A survey drone's left aileron is made in two lengths, and this is the outer, which has no drive of its own and is turned by the inner one. It spans y = 884.5 to a wing tip cap at y = 1,218 mm, turning 22 degrees up and 28 down on a 3 mm pin at x = 175, z = 6.9, with x aft from the wing root's leading edge, y outboard from the aircraft's middle and z up from the chord line; a hinge eye 3 mm thick straddles the inner end, and a peg of 4 x 24 mm at x = 187, z = 4.9 enters both lengths equally. The trailing edge tapers from x = 224 to 211, the skins' edges ahead allow a nose radius of 7.5 mm inboard and 5.3 mm at the tip, the air's moment is about 0.1 N m, and 30 K of sun lengthen the whole aileron by about 2 mm, 1.1 mm of it in this length; 100 of this length are needed a year.

Little torque and a tapering hollow shape point to sintered PA12, with walls of 0.85 mm to keep weight off the hinge.

The section is a round nose about the hinge with two flat faces to a 1.8 mm trailing edge. The nose shrinks toward the tip with the room that the skins leave, so the gap to the nearer skin's edge stays about 0.7 mm at every angle. The other edge stands farther off, 1.6 mm above the inner end and 2.9 mm under the tip.

The outer end stops 1.5 mm short of the tip cap, more than this length grows outward from the hinge eye: 332 x 0.00011 x 30 = 1.1 mm. A 2 mm wall near the middle stiffens the shell, and the inner 12 mm are solid, the depth that the peg enters. The peg stands 12 mm from the hinge, so 0.1 N m loads it with only about 8 N, and the glued end faces help.

The peg's 4.2 mm hole runs the full length. Past the peg it lets loose powder out of both hollows. A 2 mm notch at the inner end clears half of the hinge eye.

The model, in CadQuery:

```python
"""Left outer aileron, mirrored from the right one: y runs to the right here, so the part lies from y = -884.5 to -1216.5."""

import math
import cadquery as cq

BOND = 0.2  # glue line, and the play of printed seats
CHORD = 224
WING_FOIL = (0.13, 0.06, 1.2)  # thickness and camber as shares of the chord, depth of the flat underside
EDGE = 0.9  # half the thickness of a trailing edge
SKIN = 0.9
JOINT_Y = 553  # the outer panel comes off here
TIP_Y = 1218  # the tip cap begins
WING_PLAN = [(JOINT_Y, 0, CHORD), (750, 13, CHORD), (900, 24, CHORD), (1050, 37, 222), (1150, 48, 217), (TIP_Y, 60, 211)]
AILERON_Y = (593, 884.5, TIP_Y)  # inner end, middle hinge, outer end
END_GAP, COVE_GAP = 1.5, 0.7  # at an aileron's ends, which grow 1.1 in the sun; round its nose
HINGE = (175, 6.9)
HINGE_PIN = 3
SHROUD = 4  # skins end this far ahead of a hinge, over their whole length
JOINER = (187, 4, 24, 4.9)  # x, diameter, length and z of the peg between an aileron's two lengths
SIDES = (-1, 1)  # lower face, upper face


def between(rows, x):
    """The row of a table at x, on curves that pass through its rows and never overshoot them."""
    steps = [b[0] - a[0] for a, b in zip(rows, rows[1:])]
    rates = [[(v - u) / h for u, v in zip(a, b)] for a, b, h in zip(rows, rows[1:], steps)]
    slopes = [rates[0], *([2 * p * q / (p + q) if p * q > 0 else 0 for p, q in zip(a, b)] for a, b in zip(rates, rates[1:])), rates[-1]]
    k = min(max(sum(r[0] <= x for r in rows) - 1, 0), len(steps) - 1)
    h, t = steps[k], (x - rows[k][0]) / steps[k]
    return [(1 + 2 * t) * (1 - t) ** 2 * a + t * (1 - t) ** 2 * h * p + t * t * (3 - 2 * t) * b + t * t * (t - 1) * h * q
            for a, b, p, q in zip(rows[k], rows[k + 1], slopes[k], slopes[k + 1])][1:]


def spaced(a, b, count):
    return [a + (b - a) * k / (count - 1) for k in range(count)]


def foil_z(u, chord, foil, side):
    """Height of a four-digit section's upper (1) or lower (-1) face at the share u of its chord; the camber peaks at 0.4."""
    thick, camber, flat = foil
    half = 5 * thick * (0.2969 * math.sqrt(u) - 0.126 * u - 0.3516 * u ** 2 + 0.2843 * u ** 3 - 0.1036 * u ** 4)
    mean = camber * ((0.8 * u - u * u) / 0.16 if u < 0.4 else (0.2 + 0.8 * u - u * u) / 0.36)
    if side < 0:  # behind the nose the underside runs out flat
        return -(max((half - mean) * chord, 0) ** 3 + (flat * math.tanh(8 * u)) ** 3) ** (1 / 3)
    return (mean + side * half) * chord + side * EDGE * u


def wing_plan(y):
    """Leading and trailing edge of the wing at y."""
    return between(WING_PLAN, y)


def rod(x, z, y0, y1, d):
    return cq.Workplane("XZ", origin=(x, y0, z)).circle(d / 2).extrude(y0 - y1)


def wing_z(x, y, side):
    lead, trail = wing_plan(y)
    return foil_z((x - lead) / (trail - lead), trail - lead, WING_FOIL, side)


def nose_radius(y):
    """The largest nose of a control surface that clears the edges of both skins."""
    x = HINGE[0] - SHROUD
    return min(math.dist(HINGE, (x, wing_z(x, y, side) - side * SKIN)) for side in SIDES) - COVE_GAP


def control_surface(y0, y1, wall=0.0):
    """A round nose about the hinge and two flat faces to the trailing edge, or with a wall the room inside them."""
    (x, z), wires = HINGE, []
    back = 0.25 if wall else 0  # the room ends this share of the way from the trailing edge
    for y in spaced(y0, y1, 5):
        r, trail = nose_radius(y) - wall, wing_plan(y)[1]
        nose = [(x, z + side * r) for side in SIDES]
        edge = [(trail * (1 - back) + px * back, side * (EDGE - wall) * (1 - back) + pz * back)
                for side, (px, pz) in zip(SIDES, nose)]
        wires.append(
            cq.Workplane("XZ", origin=(0, y, 0))
            .moveTo(*nose[0])
            .threePointArc((x - r, z), nose[1])
            .lineTo(*edge[1])
            .lineTo(*edge[0])
            .close()
            .val()
        )
    return cq.Workplane(obj=cq.Solid.makeLoft(wires))


def aileron_length(y0, y1, rooms):
    aileron = control_surface(y0, y1)
    for room in rooms:
        aileron = aileron.cut(control_surface(*room, 0.85))
    return (
        aileron
        .cut(rod(*HINGE, y0, y1, HINGE_PIN + BOND))
        .cut(rod(JOINER[0], JOINER[3], y0, y1, JOINER[1] + BOND))  # lets the powder out, and takes the peg
        .cut(cq.Workplane("XY").box(15, 4, 30).translate((HINGE[0] - 2.5, AILERON_Y[1], 5)))
    )


def make_right_outer_aileron():
    return aileron_length(AILERON_Y[1], AILERON_Y[2] - END_GAP, [(AILERON_Y[1] + JOINER[2] / 2, 1050), (1052, AILERON_Y[2] - 4)])


part = make_right_outer_aileron()

result = part.mirror("XZ")
```
